- Carries a robot's power electronics, about 1.4 kg, and lifts out as one unit.
- Datum: hull centre line; x rearward, y to the right, in mm.
- Rests on four rubber mounts, threaded M4 x 6.5 deep, at x -100 and 5, y ±197.
- Units (length x width, centre), each with a 2 mm flange and M4 holes 5.5 in from its edges: track controller 140 x 120 (-49, -130); contactor 70 x 66 (-86, -33); diode 60 x 38 (-86, 23); fuse block 70 x 108 (-14, -12); arm socket 60 x 52 (-86, 166).
- Safety board 130 x 90 (-50, 91), on 6 mm spacers, M3 holes 4 in from its edges.
- Room to lift out: x -125 to 28, y ±209.
- Jolts from steps; dry, fan-blown air. One a year.

Everything should be reached from above, so the units screw into the plate itself, with no nuts beneath. That sets the thickness: 6 mm of 5052 gives an M4 screw six millimetres of thread. An M4 x 12 through it also enters the rubber mounts by 6 mm, just short of their 6.5.

The outline is 144 x 410 mm with 8 mm corners, which leaves at least 3 mm all round when it is lifted out. It is laser-cut flat, then drilled and tapped.

Solid, it would weigh 0.95 kg. The units rest only on their edges, so a window is cut under each one, 12 mm in from its outline. That takes off about 0.4 kg and leaves about 9 mm of metal between an M4 thread and its window. The strips between the windows tie the plate together.

The model, in OpenSCAD:

```openscad
// Electronics plate.

$fn = 96;

SHELF_TUBES = [-100, 5];
SHELF_MOUNTS = [-197, 197];
SHELF_ENDS = [-122, 22];
SHELF_HALF = 205;
SHELF_T = 6;
PLATE_MODULES = [  // on the electronics plate: length, width, place
    [140, 120, [-49, -130]],  // Track controller
    [70, 66, [-86, -33]],     // Contactor
    [60, 38, [-86, 23]],      // Return diode
    [70, 108, [-14, -12]],    // Fuse block
    [60, 52, [-86, 166]],     // Arm socket
];
SAFETY_BOARD = [130, 90];
SAFETY_AT = [-50, 91];
SAFETY_HOLES = [122, 82];
CLEAR_4 = 4.5;

function corners_of(length, width) =
    [for (x = [-1, 1], y = [-1, 1]) [x * length / 2, y * width / 2]];

module rectangle(x0, y0, x1, y1, r) {
    translate([x0 + r, y0 + r])
        offset(r = r)
            square([x1 - x0 - 2 * r, y1 - y0 - 2 * r]);
}

module holes(points, d) {
    for (p = points)
        translate(p)
            circle(d = d);
}

module window(length, width) {
    x = (length - 24) / 2;
    y = (width - 24) / 2;
    rectangle(-x, -y, x, y, 5);
}

linear_extrude(SHELF_T)
    difference() {
        rectangle(SHELF_ENDS[0], -SHELF_HALF, SHELF_ENDS[1], SHELF_HALF, 8);

        holes([for (x = SHELF_TUBES, y = SHELF_MOUNTS) [x, y]], CLEAR_4);

        for (m = PLATE_MODULES)
            translate(m[2]) {
                holes(corners_of(m[0] - 11, m[1] - 11), 4);
                window(m[0], m[1]);  // windows under the units
            }

        translate(SAFETY_AT) {
            holes(corners_of(SAFETY_HOLES[0], SAFETY_HOLES[1]), 3);
            window(SAFETY_BOARD[0], SAFETY_BOARD[1]);
        }
    }
```
